- Front wall of the tower that carries a welding arm on a cart; the work table's rear edge hangs on it.
- Datum: y from the cart's centreline, z from the deck it stands on.
- Near side: a pillar's edge at y = −340, to full height, z = 782.
- Far side: a panel with its outer face at y = 370 up to z = 555, then at y = 250 up to z = 782.
- Behind it lies a recess, open to the front: y = −340 to 214, z = 707 to 756.
- Table: four M6 screws at y = ±65 and ±195, z = 677, 400 N downward. A post at the cart's front bears the table's other edge.
- Cover panels, M5 screws at (y, z): (−320, 575), (−166, 606), (40, 606), (194, 575), (−320, 655), (40, 651), (194, 651), (−320, 697), (−274, 697).
- A 5.7 mm cable passes at (356, 525) in a grommet for a 12 mm hole.
- All screws enter from the front. 60 a year.

The neighbours bring the folds, so this wall can be one flat plate of 3 mm S235, cut by laser with every hole in the same pass. Its outline steps in from y = 370 to 250 at z = 555, as the far panel does.

The recess needs a slot 554 × 49 mm, and it runs out through the near edge. Above it only a 26 mm strip is left, joined to the rest by 36 mm at the far end. The strip's free end is held once it is welded to the pillar.

Screws enter from the front, so the threads are clinch nuts pressed in from behind: 8.7 mm holes for the table's M6, 6.4 mm for the panels' M5. With the whole load spread along the wall, each table screw carries about 100 N; further forward the post takes its share. Their holes end about 26 mm below the slot, which leaves full sheet round the nuts. Two further 7 mm holes lie in the top strip.

The part in CadQuery (millimetres):

```python
"""Tower front. Here z counts from the floor, and the deck lies at DECK_Z."""

import cadquery as cq

CLINCH_NUT = {4: (5.4, 7.9, 2), 5: (6.4, 8.7, 2), 6: (8.7, 11, 4)}  # hole, body, height
TOWER_TOP = 997
SHEET = 3
DECK_Z = 215
CABINET_HALF = 370
CABINET_TOP = 770
TOWER_FRONT = 490
TOWER_NEAR = -380
TOWER_FAR = 250
TOWER_RETURN = 40
WINDOW_Y = (TOWER_NEAR + TOWER_RETURN, 214)
WINDOW_Z = (922, 971)

LOWER_PANEL_SCREWS = [(-320, 790), (-166, 821), (40, 821), (194, 790)]
UPPER_PANEL_SCREWS = [(-320, 912), (-274, 912), (-320, 870), (40, 866), (194, 866)]
TABLE_SCREWS = [(y, 892) for y in (-195, -65, 65, 195)]
STOP_LEAD_Y = 356
STOP_LEAD_Z = 740
STOP_LEAD_HOLE_D = 12


def tower_end(x, top=TOWER_TOP):
    """The tower's front or rear wall, stepped down on the far side to the cabinet's height."""
    near = TOWER_NEAR + TOWER_RETURN
    return (
        cq.Workplane("YZ", origin=(x, 0, 0))
        .polyline([
            (near, DECK_Z),
            (CABINET_HALF, DECK_Z),
            (CABINET_HALF, CABINET_TOP),
            (TOWER_FAR, CABINET_TOP),
            (TOWER_FAR, top),
            (near, top),
        ])
        .close()
        .extrude(SHEET)
    )


wall = (
    tower_end(TOWER_FRONT)
    .moveTo(sum(WINDOW_Y) / 2, sum(WINDOW_Z) / 2)
    .rect(WINDOW_Y[1] - WINDOW_Y[0], WINDOW_Z[1] - WINDOW_Z[0])
    .cutBlind(SHEET)
    .pushPoints([(-278, 985), (165, 985)])
    .circle(7 / 2)
    .cutBlind(SHEET)
    .pushPoints([(STOP_LEAD_Y, STOP_LEAD_Z)])
    .circle(STOP_LEAD_HOLE_D / 2)
    .cutBlind(SHEET)
    .pushPoints(LOWER_PANEL_SCREWS + UPPER_PANEL_SCREWS)
    .circle(CLINCH_NUT[5][0] / 2)
    .cutBlind(SHEET)
    .pushPoints(TABLE_SCREWS)
    .circle(CLINCH_NUT[6][0] / 2)
    .cutBlind(SHEET)
)

result = wall
```
